Piece wanted: the sliding rod in a toy car's shock absorber. It guides the lower end and stops the shock from pulling apart when the car is lifted.

Zero is the upper eye, with distances along the shock. The aluminium tube has a 6.5 mm bore, open above and closed at 39 mm by a 2 mm floor with a 3.1 mm hole. The plastic foot starts at 51.6 mm when the shock is fully out, and its lower eye is centred at 73.5. The foot has a 2.97 mm hole for the rod, and can take it as far as 67 mm. The stroke is 10.6 mm.

Lifted, the rod holds about 10 N of spring and wheel. The foot must never come off. Expect splashes. 120,000 a year are needed.

A stepped round pin in this quantity suits cold heading, in C10C steel, with almost no waste.

The stem is 3 mm, which slides in the tube's 3.1 mm hole. Its head is 6.3 mm across and 2 mm thick, and runs in the 6.5 mm bore. So the head is both the stop at full length and the second guide. Fully out, stem and head guide over only 4 mm. This grows to 14.6 mm as the shock closes. The short guide is the price of a short shock.

The stem ends at 64 mm, so 12.4 mm of it sits in the foot. It is knurled there and pressed into the 2.97 mm hole, which needs no screw or glue. A plain stem would be only 0.03 mm larger than the hole, and the spread of moulded holes could use that up. So 24 grooves are rolled into the stem from 53 to 63 mm, which raises crests of 3.05 mm between them, 0.08 mm larger than the hole. Plated, the crests must measure 3.03 to 3.07 mm, since the knurl has to pass the tube's 3.1 mm hole on its way to the foot. The rod is 27 mm long in all. A small chamfer on the stem's end helps it into tube and foot, one on the head's upper edge keeps it from scraping the bore as the shock closes, and zinc plating keeps off rust.

CAD program (CadQuery, mm):

```python
"""Shock rod."""

import cadquery as cq

TUBE_FLOOR = 39
SHOCK_ROD_END = 64
SHOCK_ROD_D = 3
SHOCK_ROD_HEAD = (6.3, 2)
KNURL, KNURL_D, KNURL_GROOVES, KNURL_DEPTH = (53, 63), 3.05, 24, 0.1  # grips the foot; 3.03 to 3.07 over the plated crests, to pass the tube's 3.1 hole

SHOCK_ROD = [(0, TUBE_FLOOR - SHOCK_ROD_HEAD[1]), (SHOCK_ROD_HEAD[0] / 2 - 0.3, TUBE_FLOOR - SHOCK_ROD_HEAD[1]), (SHOCK_ROD_HEAD[0] / 2, TUBE_FLOOR - SHOCK_ROD_HEAD[1] + 0.3), (SHOCK_ROD_HEAD[0] / 2, TUBE_FLOOR),
             (SHOCK_ROD_D / 2, TUBE_FLOOR), (SHOCK_ROD_D / 2, KNURL[0]), (KNURL_D / 2, KNURL[0]), (KNURL_D / 2, KNURL[1]), (SHOCK_ROD_D / 2, KNURL[1]), (SHOCK_ROD_D / 2, SHOCK_ROD_END - 0.4), (SHOCK_ROD_D / 2 - 0.4, SHOCK_ROD_END), (0, SHOCK_ROD_END)]

rod = cq.Workplane("XZ").polyline(SHOCK_ROD).close().revolve(360, (0, 0, 0), (0, 1, 0))

crest, side = KNURL_D / 2, KNURL_DEPTH + 0.05
groove = (
    cq.Workplane("XY", origin=(0, 0, KNURL[0] - 0.1))
    .polyline([(crest - KNURL_DEPTH, 0), (crest + 0.05, -side), (crest + 0.05, side)])
    .close()
    .extrude(KNURL[1] - KNURL[0] + 0.2)  # the grooves run on a little past the crests
    .val()
)
grooves = cq.Workplane("XY").polarArray(0, 0, 360, KNURL_GROOVES).eachpoint(lambda loc: groove.moved(loc))

result = rod.cut(grooves)
```
